- Carries a belt drive's motor or bearing housing on a robot arm and lets it shift to tension the belt. Three per arm, 4,500 a year; one pattern for all is wanted.
- Datum: the drive's axis, belt pull along x.
- Underneath: two machined ribs, 9 wide, at y = ±41, with M4 threads at x = ±13, each set of four up to 0.4 off along x.
- At (0, −41) an adjusting screw has an eccentric head, Ø9, throw 2, standing from 0.4 to 5.4 above the ribs.
- On top: a motor or housing with a Ø30 pilot and four M4 screws on Ø46. The motor's pilot is 2.5 long.
- One of the three also carries board posts with M3 studs, 6 long, at (±17, ±26).
- Belt pull up to 175 N plus preload.
- Sheet legs stand at y = ±49; the next plate's axis is 57 away.

All three positions share one screw pattern, so one flat plate can serve them, and laser cutting needs no tool. I use 4 mm S235. That is deep enough for the motor's pilot and gives the M4 and M3 screws a thread in the plate itself, with no nuts underneath.

The plate is 44 by 96: it covers both ribs and stays 1 mm inside the sheet legs. Four slots let it travel at least 2.1 mm each way along the belt. A notch 9.3 wide, open at the edge, takes the eccentric head, which pushes the plate up to 1.85 mm to either side as it is turned. The notch runs across the pull, so the head can swing in it freely.

The pilot hole is bored after cutting, because it places the shaft. The threads are tapped, and the plate is zinc plated. The drives without a board leave the M3 holes empty.

CAD program (build123d, mm):

```python
"""Motor plate."""

import math
from collections import namedtuple
from build123d import *

CLEAR = {3: 3.4, 4: 4.5, 5: 5.5, 8: 9}


def polar(radius, angle, x=0):
    return x + radius * math.cos(math.radians(angle)), radius * math.sin(math.radians(angle))


def circle_of(count, across, start=0, x=0):
    return [polar(across / 2, start + 360 * k / count, x) for k in range(count)]


def both_sides(*spots):
    return [(x, side * y) for x, y in spots for side in (-1, 1)]


def slope(degrees):
    return math.tan(math.radians(degrees))


AXIS = [(0, 0)]
Servo = namedtuple("Servo", "square pilot pilot_long circle screw flange shaft reach")
FRAME_40 = Servo(40, 30, 2.5, 46, 4, 6, 8, 25)  # 40 mm servo flange
RAIL_Y = 41
PLATE_LONG, PLATE_HALF, PLATE_THICK, PLATE_SLOT, PLATE_SPOTS = 44, 48, 4, 5, both_sides((-13, RAIL_Y), (13, RAIL_Y))
SMALL_SERVO_SPOTS = circle_of(4, FRAME_40.circle, 45)
CAM_HEAD = (9, 5)
CAM_THROW = 2
BOARD_SPOTS = both_sides((-26, 17), (26, 17))
POST_SPOTS = [(y, x) for x, y in BOARD_SPOTS]
UP = (Align.CENTER, Align.CENTER, Align.MIN)
CUT = Mode.SUBTRACT


def post(d, z0, z1, spots=AXIS, mode=Mode.ADD, draft=0):
    """Round posts, d across at z0; with draft they narrow toward z1 (widen, if it is negative)."""
    far = d - 2 * abs(z1 - z0) * slope(draft)
    with Locations(*[(x, y, min(z0, z1)) for x, y in spots]):
        if draft:
            Cone(*((d / 2, far / 2) if z0 < z1 else (far / 2, d / 2)), abs(z1 - z0), align=UP, mode=mode)
        else:
            Cylinder(d / 2, abs(z1 - z0), align=UP, mode=mode)


def cut_out(d, *spots):
    with Locations(*spots):
        Circle(d / 2, mode=CUT)


with BuildPart() as plate:
    with BuildSketch():
        RectangleRounded(PLATE_LONG, 2 * PLATE_HALF, 4)
        cut_out(FRAME_40.pilot, *AXIS)
        with Locations(*PLATE_SPOTS):
            SlotCenterToCenter(PLATE_SLOT, CLEAR[4], mode=CUT)
        with Locations((0, -PLATE_HALF)):
            SlotCenterToCenter(2 * (PLATE_HALF - RAIL_Y + CAM_THROW), CAM_HEAD[0] + 0.3, rotation=90, mode=CUT)
    extrude(amount=PLATE_THICK)
    post(3, 0, PLATE_THICK, POST_SPOTS, CUT)
    post(4, 0, PLATE_THICK, SMALL_SERVO_SPOTS, CUT)

result = plate.part
```
